Under a robot vacuum cleaner, this part edges the suction mouth and holds a replaceable rubber lip behind it, 10 mm above the floor. From the centre of the 90 × 15.8 mm opening in the chassis underside, y forward, the lip is 96 mm wide: a 1.5 mm flange from y −13.8 to −7.9 lies against the chassis, and a 1.5 mm blade hangs down at its front edge. The flange has five 2 mm holes at y −11.5, 20 mm apart, in line with blind holes in the chassis, 2.2 mm wide and 2.3 mm deep, and pilot holes for 2.2 mm screws lie at x ±52, y −4.7. A drawer slides out rearward from y −14, with its underside level with the chassis, and a mop plate begins at y −20; rug edges and thresholds rub from the front with up to 30 N. One per robot makes 50,000 a year.

Rug edges decide the front: a ramp climbs 2.6 mm over the last 6 mm, so the frame rides up instead of catching. It starts 0.4 mm under the chassis, which is still thick enough to mould; a climb of only 2 mm would leave 1 mm of upright edge there, and a threshold that rubs along the underside could catch on it. The frame is 3 mm thick, which leaves 7 mm to the floor, and the mouth widens downward at 10°.

The rear bar clamps the lip. Its seat is 1.3 mm deep for a 1.5 mm flange, to squeeze the rubber by 0.2 mm. Two screws alone would do that only at the bar's ends: the whole flange, 96 × 4.4 mm of rubber at 3 MPa, would need about 170 N, and between its ends the bar would bow 0.2 mm under little more than 1 N. A countersunk 2.2 × 6.5 mm screw therefore holds the bar's middle, at x 0, y −12. Rubber alone would not stop this screw from pulling the bar up into the drawer's way, so round it the seat leaves a block that meets the chassis, 5 mm wide and from y −13.8 to −10. Half the span makes the bar sixteen times as stiff, so that it also grips the flange lightly between the screws, with about 20 N in all. Four pegs pass through the flange into the chassis; they hold the lip against the drag of the floor.

The middle screw asks something of two neighbours. The chassis's designer is asked to replace the middle blind hole by a pilot hole at x 0, y −12, 1.8 mm wide and right through the 3.5 mm thick chassis; the screw's point then ends level with the chassis's upper face. Only 0.9 mm of chassis is left behind this hole, so the screw is driven gently, just until the block meets the chassis. The lip's designer is asked to replace the flange's middle hole by a notch for the block, 5.4 mm wide, from the flange's rear edge to y −9.8.

Under the flange's seat only 1.7 mm of plastic is left. The bar therefore runs on 4 mm further back, 2.4 mm thick, and lies 0.6 mm below the drawer that passes over it. The screw heads sink level with the underside. PC-ABS is tough enough for the rubbing, and the frame moulds without slides.

The model, in CadQuery:

```python
"""Mouth frame. The suction mouth, screwed on from below, with a ramp in front. Its rear bar, with a screw in its middle, clamps the lip, and four pegs pass through the lip into the chassis.
The origin lies on the floor, 33.9 mm ahead of the centre of the chassis's opening; y points forward and z up."""

import cadquery as cq

SMALL_CLEAR = 2.5
FLOOR_Z = 10
SILL_Y = -47.7
MOUTH_X, MOUTH_Y, FRAME_X, FRAME_Z, FRAME_SCREW, FRAME_SEAT = 45, (-41.8, -26), 57, 7, (52, -38.6), 8.8
LIP_T = 1.5
LIP_X = 48
LIP_PEG_D = 2
LIP_PEGS = [(x, -45.4) for x in (-40, -20, 20, 40)]
MIDDLE_SCREW, MIDDLE_HEAD, BLOCK_W = (0, -45.9), 4.4, 5  # countersunk, in a block that meets the chassis


def paired(*points):
    """Each point and its mirror image on the left side."""
    return [(s * x, y) for x, y in points for s in (1, -1)]


def bar(half_width, y0, y1, z0, z1):
    """A box centred across x, between the given y and z."""
    return cq.Workplane("XY", origin=(0, y0, z0)).box(
        2 * half_width, y1 - y0, z1 - z0, centered=(True, False, False)
    )


y0, y1 = MOUTH_Y

frame = bar(FRAME_X, SILL_Y - 4, y1 + 8, FRAME_Z, FLOOR_Z).edges("|Z").fillet(3)

ramp = (
    cq.Workplane("YZ")
    .polyline([(y1 + 2, FRAME_Z), (y1 + 8, FLOOR_Z - 0.4), (y1 + 8, FRAME_Z)])
    .close()
    .extrude(70, both=True)
)
frame = frame.cut(ramp)
frame = frame.cut(bar(70, SILL_Y - 5, SILL_Y, FLOOR_Z - 0.6, FLOOR_Z))  # the drawer passes over this edge

# the mouth widens downwards
mouth = (
    cq.Workplane("YX", origin=(0, (y0 + y1) / 2, FLOOR_Z))
    .sketch()
    .rect(y1 - y0, 2 * MOUTH_X)
    .vertices()
    .fillet(2)
    .finalize()
    .extrude(FLOOR_Z - FRAME_Z, taper=-10)
)
frame = frame.cut(mouth)

frame = frame.cut(bar(LIP_X + 0.2, y0 - LIP_T, y0 + 0.2, FRAME_Z, FLOOR_Z))
lip_bed = bar(LIP_X + 0.2, SILL_Y - 0.2, y0 - LIP_T, FLOOR_Z - LIP_T + 0.2, FLOOR_Z).cut(
    bar(BLOCK_W / 2, SILL_Y - 1, y0 - LIP_T - 0.6, FRAME_Z, FLOOR_Z + 1)
)
frame = frame.cut(lip_bed)  # leaves the middle screw's block

pegs = (
    cq.Workplane("XY", origin=(0, 0, FLOOR_Z - LIP_T))
    .pushPoints(LIP_PEGS)
    .circle(LIP_PEG_D / 2)
    .extrude(LIP_T + 2, taper=1)
)
frame = frame.union(pegs)

seats = (
    cq.Workplane("XY", origin=(0, 0, FRAME_Z))
    .pushPoints(paired(FRAME_SCREW))
    .circle(4.6 / 2)
    .extrude(FRAME_SEAT - FRAME_Z, taper=1)
)
screw_holes = (
    cq.Workplane("XY", origin=(0, 0, FRAME_Z))
    .pushPoints(paired(FRAME_SCREW))
    .circle(SMALL_CLEAR / 2)
    .extrude(FLOOR_Z - FRAME_Z)
)
frame = frame.cut(seats).cut(screw_holes)

frame = (
    frame.copyWorkplane(cq.Workplane("YX", origin=(*MIDDLE_SCREW, FRAME_Z)))
    .pushPoints([(0, 0)])
    .cskHole(SMALL_CLEAR, MIDDLE_HEAD, 90)
)

result = frame
```
